The ship's earth wire needs a firm connection inside the wiring room of a marine sensor.

The connection stands on a bare aluminium face with an M5 hole, threaded 7.7 mm deep. A circuit board's edges pass 6 mm from the hole's axis on two sides, so stay within that. The other terminals' tops are 15.4 mm above the face, and the earth screw should be about as easy to reach. That screw is M4 x 6 with a 3.1 mm head, on a 0.5 mm toothed washer.

A fitter tightens and loosens it on board with hand tools, and the connection to the housing must not come loose with it. The room is sealed but may be opened in damp, salty air. 300 a year.

The post must conduct, take a thread that is used again and again, and stay bright in salty air. Brass C360 turns and threads well, and nickel plating protects the contact faces.

I start from 7.94 mm hexagon bar. An 8 mm spanner tightens the post before the room is closed round it, and thread lock on its stud then holds it when the fitter turns the screw. The hexagon's corners reach 4.6 mm from the axis, inside the 6 mm allowed.

The body is 12 mm high. With washer and screw head the top comes to 15.6 mm, level with the other terminals.

Below is an M5 stud, 6.5 long in 7.7 mm of thread, so it cannot bottom. A relief 1.3 wide under the hexagon lets the shoulder sit flat on the bare aluminium, and that face carries the current. The M4 thread on top is 8.1 deep, more than the 6 mm screw can use.

The model, in CadQuery:

```python
"""Earth post."""

import math

import cadquery as cq

EDGE_BREAK = 0.3
LEAD_IN = 0.5
PITCH = {3: 0.5, 4: 0.7, 5: 0.8}
DRILL_POINT = 0.3  # of the diameter, at 118 degrees
EARTH_AF = 7.94
EARTH_H = 12
EARTH_STUD = 6.5
EARTH_RELIEF_W = 1.3
EARTH_RELIEF_D = 3.9
EARTH_STUD_D = 5
M4_THREAD = 8.1
M4_DRILLED = 9.2


def round_piece(*corners):
    """A round piece about Z, from the (diameter, z) corners of half its section."""
    return (
        cq.Workplane("XZ")
        .polyline([(d / 2, z) for d, z in corners])
        .close()
        .revolve(360, (0, 0), (0, 1))
    )


def blind_hole(size, depth, drill, drilled):
    """A tapped or reamed hole below z = 0, with its chamfer and the drilled hole under it."""
    return round_piece((0, 0), (size + 2 * EDGE_BREAK, 0), (size, -EDGE_BREAK), (size, -depth), (drill, -depth),
                       (drill, -drilled), (0, -drilled - DRILL_POINT * drill))


M4_HOLE = blind_hole(4, M4_THREAD, 4 - PITCH[4], M4_DRILLED)

stud = round_piece((0, 0), (EARTH_RELIEF_D, 0), (EARTH_RELIEF_D, -EARTH_RELIEF_W), (EARTH_STUD_D, -EARTH_RELIEF_W),
                   (EARTH_STUD_D, LEAD_IN - EARTH_STUD), (EARTH_STUD_D - 2 * LEAD_IN, -EARTH_STUD), (0, -EARTH_STUD))

post = (
    cq.Workplane("XY")
    .polygon(6, EARTH_AF / math.cos(math.pi / 6))
    .extrude(EARTH_H)
    .union(stud)
    .cut(M4_HOLE.translate((0, 0, EARTH_H)))
)

result = post
```
